Four small brushed motors in a cleaning robot each drive a spur train, and this is the first gear of all four. It sits on a knurled 2 mm shaft and meshes with an acetal wheel of 46 teeth, module 0.6, 20° pressure angle and profile shift −0.3, whose shaft is 17.4 mm away and whose face is 4 mm wide. Gear planes follow each other every 4.5 mm. The hardest duty is the roller drive: 10,700 rpm, with peaks of 22 mN m when hair jams it. The case is closed, and the robot has to be quiet enough for a living room. At four a robot, that makes 400,000 a year.

The distance of 17.4 mm and the wheel's 46 teeth leave 12 teeth: 0.6 × (12 + 46) / 2 = 17.4.

Twelve teeth of 20° would be undercut at the root. A shift of +0.3 avoids that, since 1 − 12/17 = 0.29, and it balances the wheel's −0.3, so the distance stays standard.

At the peak a tooth carries 0.022 / 0.0036 = 6 N. Over a 4 mm face that is 6 / (4 × 0.6 × 0.3) = 8 MPa, which PA6 bears easily. PA6 also runs more quietly on acetal than steel would, and wears less than acetal on acetal.

The bore is 1.95 mm, a press fit on the knurl. About 2 mm of plastic remain between bore and tooth root, enough to hold the press fit. The gear has no hub or flange, so it drops out of a straight-pull mould, gated on its end face, and fits either way round.

CAD program (build123d, mm):

```python
"""Motor pinion."""

import functools
import math
from build123d import *

DRAFT = 0.6
MODULE = 0.6
PINION = 12
SHIFT = 0.3
BACKLASH = 0.1
FACE = 4
SHAFT = 2


def tan(angle):
    return math.tan(math.radians(angle))


def polar(r, angle, about=(0, 0)):
    return about[0] + r * math.cos(math.radians(angle)), about[1] + r * math.sin(math.radians(angle))


def disc(d, at=(0, 0)):
    with BuildSketch() as sketch, Locations(tuple(at[:2])):
        Circle(d / 2)
    return sketch.face()


def discs(d, points):
    return [disc(d, p) for p in points]


def prisms(sketches, start, end, draft=DRAFT, on=Plane.XY):
    """Sketches extruded from one level to another, narrowing by the draft as they go."""
    base, way = on.offset(start), on.z_dir * math.copysign(1, end - start)
    solids = [Solid.extrude(base * s, way * abs(end - start)) for s in (sketches if isinstance(sketches, list) else [sketches])]
    if not draft:
        return solids
    return [s.draft([f for f in s.faces() if abs(f.normal_at().dot(way)) < 0.5], Plane(base.origin, z_dir=way), draft) for s in solids]


def pocket(*sizes, **more):
    cut(prisms(*sizes, **more))


def cut(solids):
    add(solids, mode=Mode.SUBTRACT)


def holes(d, points, start, end, on=Plane.XY):
    pocket(discs(d, points), start, end, 0, on)


@functools.cache
def teeth(count, shift):
    """Involute teeth of 20 degrees; one tooth points along +x."""
    pitch = MODULE * count / 2
    base, tip, root = pitch * math.cos(math.radians(20)), pitch + MODULE * (0.95 + shift), pitch - MODULE * (1.25 - shift)

    def half(r):
        roll = math.acos(min(base / r, 1))
        width = MODULE * (math.pi / 2 + 2 * shift * tan(20)) - BACKLASH / 2
        return math.degrees(width / 2 / pitch + tan(20) - math.radians(20) - math.tan(roll) + roll)

    foot = base if base > root + 0.1 else root
    flank = (foot, (foot + tip) / 2, tip)
    edges = []
    for middle in (360 * k / count for k in range(count)):
        for s in (-1, 1):
            edges.append(Edge.make_three_point_arc(*[polar(r, middle + s * half(r)) for r in flank]))
            if foot > root:
                edges.append(Edge.make_line(*[polar(r, middle + s * half(r)) for r in (root, foot)]))
        edges.append(Edge.make_line(polar(tip, middle - half(tip)), polar(tip, middle + half(tip))))
        edges.append(Edge.make_line(polar(root, middle + half(root)), polar(root, middle + 360 / count - half(root))))
    return Face(Wire(edges))


with BuildPart() as pinion:
    extrude(teeth(PINION, SHIFT), FACE, dir=(0, 0, 1))
    holes(SHAFT - 0.05, [(0, 0)], 0, FACE)

result = pinion.part
```
